A gearmotor pushes out the middle stage of a telescopic tray through a rack. This part sits on the motor's shaft.

- Rack: module 1.5, 20 degrees, 15 mm wide, teeth facing down.
- Motor: 5 N m rated, 7 N m peak, 60 rpm; its body is 42 mm across and lies level beside the rack.
- Shaft: 8 mm with a flat 3 mm from its axis; it ends 5 mm beyond the rack's mid-plane. The motor's mount begins 15 mm before that plane.
- The stage's rails pass over the motor, their undersides 1.5 mm below the rack's pitch line. The deck is 64 mm below that line.
- Moving the stage takes 60 N; the drive must give 150 N and 125 mm/s, in both directions.
- 30 a year.

The motor's body sets the smallest pinion. Its 21 mm radius must pass under rails that hang 1.5 mm below the pitch line, so the pitch radius has to exceed 22.5 mm. With 36 teeth it is 27 mm, which leaves 4.5 mm. At 5 N m that gives 185 N, and at 60 rpm 170 mm/s, so both needs are met.

The blank is turned from C45, the D-bore is broached, and the teeth are hobbed. They are 12 mm wide; at the 260 N peak their roots see about 40 MPa.

A hub 22 mm across and 8 mm long stands toward the motor and ends 1 mm short of its mount. It holds an M4 set screw that bears on the shaft's flat. The flat carries the torque, and the screw keeps the pinion from creeping along the shaft. The finished part is blackened.

CAD program (CadQuery, mm):

```python
"""Drive pinion, drawn about its axis. z points toward the motor, from the teeth's far face, which lies 6 mm beyond the rack's mid-plane."""

import math
import cadquery as cq

MODULE = 1.5
PINION_TEETH = 36
BACKLASH = 0.12
TOOTH = math.pi * MODULE


def gear_points(teeth):
    """Involute spur teeth, 20 degrees, with a tooth on +x."""
    pitch = MODULE * teeth / 2
    base, root, tip = pitch * math.cos(math.radians(20)), pitch - 1.25 * MODULE, pitch + MODULE
    involute = lambda r: math.tan(a := math.acos(min(base / r, 1))) - a
    half = lambda r: (TOOTH / 2 - BACKLASH) / (2 * pitch) + involute(pitch) - involute(r)
    start = max(base, root)
    radii = [root] * (base > root) + [start + (tip - start) * k / 4 for k in range(5)]
    flanks = [(-half(r), r) for r in radii] + [(half(r), r) for r in reversed(radii)]
    return [(r * math.cos(a + 2 * math.pi * k / teeth), r * math.sin(a + 2 * math.pi * k / teeth)) for k in range(teeth) for a, r in flanks]


SHAFT_FLAT = 3  # from the axis of an 8 mm motor shaft

pinion = cq.Workplane("XY").polyline(gear_points(PINION_TEETH)).close().extrude(12)
hub = cq.Workplane("XY", origin=(0, 0, 12)).circle(11).extrude(8).faces(">Z").edges().chamfer(0.5)

# D-bore for the motor's shaft
flat_x = SHAFT_FLAT + 0.02
flat_y = math.sqrt(4**2 - flat_x**2)
bore = cq.Workplane("XY").moveTo(flat_x, flat_y).threePointArc((-4, 0), (flat_x, -flat_y)).close().extrude(20)
lead_ins = (
    cq.Workplane("XZ")
    .polyline([(0, 0), (4.4, 0), (2.9, 1.5), (2.9, 18.5), (4.4, 20), (0, 20)])
    .close()
    .revolve(360, (0, 0, 0), (0, 1, 0))
)
screw_hole = cq.Workplane("YZ").center(0, 16).circle(4 / 2).extrude(11)

result = pinion.union(hub).cut(bore).cut(lead_ins).cut(screw_hole)
```
